- Closes one long side of a wheeled rack and shields the wafer cassettes from knocks and hands.
- Heights are above the floor with the rack carried; y is measured from the rack's middle.
- Frame: 45 mm posts, outer faces in one plane, reaching y = ±575 and up to 1,375.7 mm. Their tops are open and must be covered.
- Holes for 4.2 mm tapping screws: at y = ±552.5, heights 352.5, 800 and 1,242.5; at y = ±185, heights 352.5 and 1,242.5. The frame is welded and may be 0.5 mm out.
- A vehicle turns below; stay above 300 mm.
- Cassettes stand from 473 to 1,058 mm. Room air needs at least 140 cm² of opening there.
- Mass: 7.5 kg at most.
- Two a rack, 600 a year.

The mass limit picks the material. Even at 1.2 mm, steel would weigh 12 kg; aluminium 1.9 mm thick comes to 6.4 kg and is stiffer against a knock. It is laser cut, folded once and powder coated.

The sheet is 1,150 mm long, the full length over the posts, and runs from 318 mm to 1,380 mm. At the top it folds inward by 45 mm, which covers the open posts and stiffens the long upper edge.

Air passes through three rows of ten slots, each 56 × 10 mm, between 705 and 767 mm. Together they open 162 cm². Neighbouring rows are staggered, so the strips between slots do not line up.

The ten screw holes are 5.5 mm, which gives each 4.2 mm screw 0.65 mm of play all round for the welded frame. Edges are broken by 0.2 mm, as people push the rack by hand.

CAD program (CadQuery, mm):

```python
"""Side panel. Lies on x = 0; its top flange closes the posts."""

import cadquery as cq

T2 = 1.9
COVER_HOLE = 5.5  # in covers and panels, to take up the scatter of welded frames
EDGE_BREAK = 0.2  # on cut edges that a hand meets; pieces too large for the tumbler are brushed
RACK_Y = 575
RACK_TOP = 1380
TUBE = 45
RACK_POST_Y = RACK_Y - TUBE / 2
LOWER_Z = 375
UPPER_Z = 1265
PANEL_FOOT, PANEL_R, PANEL_SCREW_Z, PANEL_SCREW_Y = 318, 2, (LOWER_Z - TUBE / 2, 800, UPPER_Z - TUBE / 2), (-185, 185)
VENT, VENT_PITCH, VENT_COUNT, VENT_ROWS = (56, 10), 72, 10, ((710, 12), (736, -12), (762, 12))  # height and stagger of each row

PANEL_SCREWS = [(y, z) for ys, zs in (((-RACK_POST_Y, RACK_POST_Y), PANEL_SCREW_Z), (PANEL_SCREW_Y, PANEL_SCREW_Z[::2])) for y in ys for z in zs]
VENTS = [(y + (i - (VENT_COUNT - 1) / 2) * VENT_PITCH, z) for z, y in VENT_ROWS for i in range(VENT_COUNT)]
deburred = True

panel = (
    cq.Workplane("XZ")
    .moveTo(0, PANEL_FOOT)
    .lineTo(T2, PANEL_FOOT)
    .lineTo(T2, RACK_TOP - T2 - PANEL_R)
    .tangentArcPoint((-T2 - PANEL_R, T2 + PANEL_R))
    .lineTo(-TUBE, RACK_TOP)
    .lineTo(-TUBE, RACK_TOP - T2)
    .lineTo(-PANEL_R, RACK_TOP - T2)
    .tangentArcPoint((PANEL_R, -PANEL_R))
    .close()
    .extrude(RACK_Y, both=True)
)
if deburred:
    panel = panel.faces("<Y or >Y or <Z or <X").edges().chamfer(EDGE_BREAK)

panel = panel.cut(cq.Workplane("YZ").pushPoints(VENTS).slot2D(*VENT).extrude(T2))
if deburred:
    vent_zone = cq.selectors.BoxSelector(
        (-1, -RACK_POST_Y, VENT_ROWS[0][0] - VENT[1]),
        (T2 + 1, RACK_POST_Y, VENT_ROWS[-1][0] + VENT[1]),
    )
    panel = panel.edges(vent_zone).edges("not |X").chamfer(EDGE_BREAK)

panel = panel.cut(cq.Workplane("YZ").pushPoints(PANEL_SCREWS).circle(COVER_HOLE / 2).extrude(T2))

result = panel
```
